The rear blade of a robot's squeegee is a 4 mm rubber strip on a curved steel face of 554 mm radius. Something must press its left end evenly onto that face so that no water leaks behind it. Angles are taken about the arc's centre from its middle, heights from the floor. M4 threads in the face lie at 39°, 27° and 15.5°, all 33 mm high. Another clamping piece holds the rest of the blade and begins at 11°; a latch plate bridges the joint between the two and shares the 15.5° screw. The blade must stay free to bend in its lowest 18 mm. A guide roller covers the squeegee's end, and no steel may go beyond 42.5°. Constantly wet; 60 a year.

Screws alone would pinch the rubber at three points and let it bulge between them. A continuous strip spreads the pressure over the 112 to 117 mm from one screw to the next.

I use 1.5 mm stainless 304, laser-cut with its three 4.5 mm holes and then rolled. The inside radius is 558 mm, the face plus 4 mm of rubber. A flat strip pulled round by the screws would try to straighten, and so press least at its ends.

It spans 12° to 42°, an arc of about 292 mm. One end leaves a 1° gap to the next piece, which the latch covers, and the other stays inside the limit at the roller.

The strip is 26 mm high, from 20 to 46 mm above the floor. Its lower edge sits just above the zone where the blade bends, and the screws, at 33 mm, run along its middle so that it presses evenly above and below them.

The model, in OpenSCAD:

```openscad
// Short strap.

$fn = 96;

SKIN = 1.5;
BLADE_T = 4;
BLADE_SCREW_Z = 33;
REAR_ARC = [187, 554];
REAR_SCREWS = [-39, -27, 6, 22, 39];
LATCH_SCREWS = [-15.5, -8];
CLEAR_4 = 4.5;

// A rolled strip about the centre of an arc, from start beyond its radius.
module band(arc, start, t, angles, heights, screws = [], d = CLEAR_4) {
    r = arc[1] + start;
    difference() {
        rotate([0, 0, angles[0]])
            rotate_extrude(angle = angles[1] - angles[0], $fn = 720)
                translate([r, heights[0]])
                    square([t, heights[1] - heights[0]]);
        for (a = screws)
            rotate([0, 0, a])
                translate([r - 1, 0, BLADE_SCREW_Z])
                    rotate([0, 90, 0])
                        cylinder(d = d, h = t + 2);
    }
}

STRAP_Z = [20, 46];

module short_strap() {
    band(REAR_ARC, BLADE_T, SKIN, [-42, -12], STRAP_Z,
         [REAR_SCREWS[0], REAR_SCREWS[1], LATCH_SCREWS[0]]);
}

short_strap();
```
